A glazed roof section is bolted down on a rafter at each side. Once it lies there, a spanner has little room inside its side beam, so the bolts must be tightened from below alone. Your part takes their threads.

The side beam is a folded channel with a 4 mm floor, 1390 mm long inside. From its middle, the floor has slots at ±200 and ±600 mm, each 31 mm across the beam and 17 mm along it. The slots' centres lie 64 mm from the beam's upright wall and 48 mm from the floor's free edge. Below is the rafter's 12 mm flange with 18 mm holes, which may stand 7 mm to either side of the slots' centres. M16 × 50 bolts come up through both. A cable tray hangs 58 mm above the floor.

Snow presses the joint shut; weight and snow also push 0.8 kN down the slope on each side. Outdoors. 1800 a year.

Four loose nuts would turn with their bolts, and each would need holding. One bar with all four threads can't turn, and it finds the bolts together when the rafter is off its place.

I saw it from 40 × 16 mm flat bar in S235, 1250 mm long, which leaves 25 mm beyond the outer threads and fits the 1390 mm space. It has M16 threads at ±200 and ±600 mm. The 16 mm thickness gives eight turns, one bolt diameter. The 40 mm width bridges the 31 mm slot with 4.5 mm at each end when centred. Pushed 7 mm aside, it still bears along both long edges of the slot and on the floor between slots.

A 50 mm bolt passes 12 + 4 + 16 mm and stands 18 mm out of the bar, well under the tray. The bar is hot-dip galvanised with its threads plugged.

The part in CadQuery (millimetres):

```python
"""Nut bar. Lies in a side beam and takes its four bolts, which are then tightened from below alone."""

import cadquery as cq

SEAT_BOLT_V = (-600, -200, 200, 600)
NUT_BAR_W, NUT_BAR_T, NUT_BAR_L = 40, 16, 1250

result = (
    cq.Workplane("XY")
    .rect(NUT_BAR_W, NUT_BAR_L)
    .extrude(NUT_BAR_T)
    .workplane(origin=(0, 0, 0), offset=NUT_BAR_T)
    .pushPoints([(0, v) for v in SEAT_BOLT_V])
    .hole(16)  # M16
)
```
